This gear is also the slipping member of a torque limiter in a hand-sized gearbox. It meshes with a 12-tooth pinion of module 0.5, shifted +0.3, at 12 mm centre distance, and reduces 3:1. It sits on a 3.97 mm shaft with a flat and has 2.5 mm of length between two 12 mm stainless washers that turn with the shaft. A spring presses the set together with 12 N. The wheel must drive up to 16 N mm and then slip smoothly, every time the mechanism reaches the end of its travel. The faces are greased, and friction there is about 0.13. Some damp may get in. Production is 20 a year.

A 3:1 reduction from 12 teeth gives 36. They are shifted −0.3 to match the pinion, so the centre distance stays at 12 mm.

Brass suits both jobs: it runs well against stainless steel with grease, and it turns and hobs cleanly. The blank is turned, the bore reamed to 4 mm so that the wheel turns on the shaft, and the teeth are hobbed.

The slip torque depends on where the washers touch. Each face is therefore sunk by 0.2 mm inside 8 mm diameter, which leaves a ring from 8 to 12 mm with a mean radius of 5 mm. Two faces then give 2 × 0.133 × 12 N × 5 mm = 16 N mm. Without the recess, contact could wander toward the bore and the setting with it. Pressure on the ring is 12 / 63 mm² = 0.19 MPa, which is low enough for slow wear.

The model, in FreeCAD:

```python
"""Second wheel."""

import math
import FreeCAD as App
import Part
from FreeCAD import Vector

MODULE = 0.5
WHEEL_TEETH = (24, 36, 48)
SHIFT = 0.3
BACKLASH = 0.04
GEAR_W = 2.5
GEAR_BORES = (4, 4, 6)
CLUTCH_RELIEF = (8, 0.2)
BREAK = 0.2


def polar(r, angle):
    a = math.radians(angle)
    return Vector(r * math.cos(a), r * math.sin(a), 0)


def spline(points):
    curve = Part.BSplineCurve()
    curve.interpolate(points)
    return curve.toShape()


def gear_outline(module, teeth, shift, backlash):
    """Involute teeth of 20 degrees, one of them on X."""
    pitch = module * teeth / 2
    base, root, tip = pitch * math.cos(math.radians(20)), pitch - (1.25 - shift) * module, module * (teeth / 2 + 1 + shift)

    def roll(r):
        a = math.acos(min(base / r, 1))
        return math.degrees(math.tan(a) - a)

    def half(r):
        return math.degrees((math.pi / 2 + 2 * shift * math.tan(math.radians(20)) - backlash / module) / teeth) + roll(pitch) - roll(r)

    radii, step, edges = [root + (tip - root) * k / 5 for k in range(6)], 360 / teeth, []
    for a in (k * step for k in range(teeth)):
        edges += [
            spline([polar(r, a - half(r)) for r in radii]),
            Part.Arc(polar(tip, a - half(tip)), polar(tip, a), polar(tip, a + half(tip))).toShape(),
            spline([polar(r, a + half(r)) for r in radii[::-1]]),
            Part.Arc(polar(root, a + half(root)), polar(root, a + step / 2), polar(root, a + step - half(root))).toShape(),
        ]
    return Part.Face(Part.Wire(edges))


stage = 1
relief = CLUTCH_RELIEF
bore_r = GEAR_BORES[stage] / 2

wheel = gear_outline(MODULE, WHEEL_TEETH[stage], -SHIFT, BACKLASH).extrude(Vector(0, 0, GEAR_W))
for z in (0, GEAR_W - relief[1]):
    wheel = wheel.cut(Part.makeCylinder(relief[0] / 2, relief[1], Vector(0, 0, z)))
wheel = wheel.cut(Part.makeCylinder(bore_r, GEAR_W))

bore_edges = [e for e in wheel.Edges if isinstance(e.Curve, Part.Circle) and abs(e.Curve.Radius - bore_r) < 1e-6]
wheel = wheel.makeChamfer(BREAK, bore_edges)

result = wheel
Part.show(result)
```
